- Joins a wooden propeller to the turning bell of an electric motor and centres it.
- Datum: the bell's face. The shaft's nose, 11.96 mm in diameter, stands 7 mm above it. Around it are four M5 threads, 12 mm deep, on a 26 mm circle.
- Propeller hub: 30 mm thick, bore 10 mm, four 5.5 mm holes on a 26 mm circle. Its near face should lie 30 to 42 mm above the bell.
- Four M5 × 50 bolts clamp the hub with 8.8 kN in all, through a 5 mm plate and washers 2.9 mm high.
- The wood should see no more than about 6 MPa.
- Thrust 368 N either way, torque up to 15 N m, 5,650 rpm.
- Sixteen a year, outdoors.

Both bolt patterns share a 26 mm circle, so I turn one by 45° to the other. The motor's screws pass through 5.5 mm holes with 9 mm counterbores, 17 deep, which sink their heads below the hub. They grip 20 mm, so an M5 × 30 enters the bell by 10. The hub's bolts go into M5 threads 14 mm deep and use 12.

The body is 40 mm across, which leaves 2.5 mm outside the counterbores. Clamped on that alone the wood would see over 11 MPa, so the top widens to a flange of 52 × 6 mm, which brings it to 5.5.

A 12 mm bore, 8 deep, fits over the shaft's nose with 0.04 mm of play. A 9.9 mm spigot, 12 high, centres the propeller. Both are round and on one axis, so the part is turned from 6061-T6 bar, then drilled and tapped on the mill, and anodised black. The hub sits 37 mm above the bell.

CAD program (CadQuery, mm):

```python
"""Propeller adapter. Centred on the motor's shaft; its own spigot centres the propeller."""

import math
import cadquery as cq

CLEAR = {3: 3.4, 4: 4.5, 5: 5.5, 6: 6.6, 8: 9}
PITCH = {3: 0.5, 4: 0.7, 5: 0.8, 6: 1, 8: 1.25}
SHAFT_D = 12
ADAPTER_D, ADAPTER_H, ADAPTER_GRIP, ADAPTER_COUNTERBORE, ADAPTER_TAP, ADAPTER_BORE, HUB_PCD = 40, 37, 20, 9, 14, 8, 26
SPIGOT_D, SPIGOT_H, SPIGOT_PLAY, LEAD_IN = 10, 12, 0.1, 0.5
HUB_FLANGE_D = 52
HUB_FLANGE_T = 6


def bolt_circle(diameter, start=45):
    return [(diameter / 2 * math.cos(math.radians(a)), diameter / 2 * math.sin(math.radians(a))) for a in range(start, start + 360, 90)]


def turned(profile):
    """A solid of revolution from (radius, z) points."""
    return cq.Workplane("XZ").polyline(profile).close().revolve(360, (0, 0, 0), (0, 1, 0))


r, bore, spigot, tip = ADAPTER_D / 2, SHAFT_D / 2, (SPIGOT_D - SPIGOT_PLAY) / 2, ADAPTER_H + SPIGOT_H
flange, under = HUB_FLANGE_D / 2, ADAPTER_H - HUB_FLANGE_T
adapter = turned([(0, ADAPTER_BORE), (bore, ADAPTER_BORE), (bore, LEAD_IN), (bore + LEAD_IN, 0), (r - LEAD_IN, 0), (r, LEAD_IN), (r, under), (flange - LEAD_IN, under), (flange, under + LEAD_IN),
                  (flange, ADAPTER_H - LEAD_IN), (flange - LEAD_IN, ADAPTER_H), (spigot, ADAPTER_H), (spigot, tip - LEAD_IN), (spigot - LEAD_IN, tip), (0, tip)])
adapter = (
    adapter.copyWorkplane(cq.Workplane("XY", origin=(0, 0, ADAPTER_H)))
    .pushPoints(bolt_circle(HUB_PCD, 0))
    .cboreHole(CLEAR[5], ADAPTER_COUNTERBORE, ADAPTER_H - ADAPTER_GRIP)
    .pushPoints(bolt_circle(HUB_PCD))
    .hole(5, ADAPTER_TAP)
    .pushPoints(bolt_circle(HUB_PCD))
    .hole(5 - PITCH[5], ADAPTER_TAP + 3 * PITCH[5])
)

result = adapter
```
